Between the two ball bearings in each of our track wheels there has to be something that takes the axle's clamp force. That is your part.

Work from the wheel's middle plane. The bearings' inner rings face each other at ±3 mm; they are 4 mm in the bore and 6.9 mm outside, with shields sunk 0.3 mm beyond. The wheel's own bore between the bearings is 10.5 mm and turns round your part, which stands still.

An M4 screw is pushed through blind after both bearings are pressed in, so it must find its way without fishing. It then clamps with about 3 kN. Nothing can be adjusted afterwards, and the shields keep out coarse grit but not water. We fit 1,000 a year.

A plain spacer would carry the force, but it would drop to the bottom of the bore before the screw arrives. This one centres itself. Its middle is a collar 10 mm across and 4 mm long, which can sink only 0.25 mm in the 10.5 mm bore. The 4.1 mm hole opens to 5.1 mm at each mouth, so the screw's tip still enters.

The overall length is 6 mm, from ring to ring. At each end a 7 mm nose stands out 1 mm, which holds the collar away from the shields and the turning outer rings.

It is turned from 6061-T6 and anodised. With the mouths cut, about 17 mm² bears on each ring, so 3 kN gives about 175 MPa, below the alloy's yield of some 275 MPa. It fits either way round.

CAD program (CadQuery, mm):

```python
"""Bearing tube. Its origin is at the middle of one end; the wheel's middle plane lies at z = 3."""

import cadquery as cq

CHAMFER = 0.3  # on the collar's edges
WHEEL_W = 22
WHEEL_DISH = 3
WHEEL_BEARING = (4, 13, 5)
TUBE_COLLAR_D, TUBE_NOSE, TUBE_MOUTH = 10, 1, 0.5  # the collar keeps the tube between the bearings in line until the axle finds its mouth
HUB_W = WHEEL_W - 2 * WHEEL_DISH
SPACER_NOSE_D = 7
SPACER_BORE = 4.1

BEARING_TUBE_L = HUB_W - 2 * WHEEL_BEARING[2]

collar = (
    cq.Workplane("XY", origin=(0, 0, TUBE_NOSE))
    .circle(TUBE_COLLAR_D / 2)
    .extrude(BEARING_TUBE_L - 2 * TUBE_NOSE)
    .edges("%CIRCLE")
    .chamfer(CHAMFER)
)

result = (
    cq.Workplane("XY")
    .circle(SPACER_NOSE_D / 2)
    .extrude(BEARING_TUBE_L)
    .union(collar)
    .faces(">Z")
    .workplane()
    .hole(SPACER_BORE)
    .faces("<Z or >Z")
    .edges(cq.selectors.RadiusNthSelector(0))
    .chamfer(TUBE_MOUTH)
)
```
